Design the fitting where cooling water enters the coil on a pump body. Measure from the body's wall outward.

The wall is stainless steel, a cylinder of 101 mm radius, and the fitting is brazed to it by torch. The coil is copper tube, 6.35 mm outside and 4.55 mm bore. It arrives square to the fitting's axis, running round the body, with its centre 6 mm off the wall, and its cut end stops 2.5 mm short of that axis. A bought elbow with a 1/8-27 NPT male thread screws in from outside, straight toward the wall.

Water is at 4 bar and 15 to 25 °C. A fitter will tighten the elbow with a spanner, and that torque must not reach the braze. Quantity: 300 a year.

Tightening the elbow is the hardest load, so the body is hexagon bar, 14 mm across flats, which a second spanner can hold. It is 304, like the wall it is brazed to, and is drilled and threaded on a lathe.

The length of 22 mm adds up from the wall. A 6.5 mm socket for the tube, centred at 6 mm, leaves 2.75 mm of metal under it. The 8.6 mm thread drilling stops just above the socket. It is 11 mm deep, for 8 mm of tapered thread and 3 mm of run-out. At the thread's mouth 1.9 mm of wall remains at the flats.

The socket enters through a flat and gives the tube a braze gap of 0.075 mm a side. The tube goes in 4.5 mm and ends at the edge of a 5 mm waterway, so it does not block the flow. The foot is flat: on a radius of 101 mm the gap at its sides is only 7² / 202 = 0.24 mm, which the braze fills.

The part in FreeCAD (millimetres):

```python
"""Water port."""

import math

import FreeCAD as App
import Part
from FreeCAD import Vector

NPT_D = 10.24
NPT_TAPER = 1 / 16
NPT_DRILL = 8.6
NPT_DEPTH = 8
NPT_END = NPT_D - NPT_DEPTH * NPT_TAPER  # the threads are cut on the taper, and drawn plain at their small end
HEX_AF, HEX_L, HEX_FLOOR, SIDE_HOLE, SOCKET_D = 14, 22, 4, 6, 6.5
NPT_FLOOR = 11
WATERWAY = 5

corner = HEX_AF / 2 / math.cos(math.radians(30))
points = [
    Vector(corner * math.cos(math.radians(a)), corner * math.sin(math.radians(a)), 0)
    for a in range(0, 360, 60)
]
part = Part.Face(Part.makePolygon(points + points[:1])).extrude(Vector(0, 0, HEX_L))

for r, floor in ((NPT_DRILL / 2, NPT_FLOOR), (WATERWAY / 2, HEX_FLOOR)):
    tip = r * math.tan(math.radians(20))
    part = part.cut(Part.makeCylinder(r, HEX_L - floor, Vector(0, 0, floor)))
    part = part.cut(Part.makeCone(0, r, tip, Vector(0, 0, floor - tip)))

part = part.cut(Part.makeCylinder(NPT_END / 2, NPT_DEPTH, Vector(0, 0, HEX_L - NPT_DEPTH)))
part = part.cut(Part.makeCylinder(SOCKET_D / 2, HEX_AF, Vector(0, 0, SIDE_HOLE), Vector(0, -1, 0)))

result = part.removeSplitter()
Part.show(result)
```
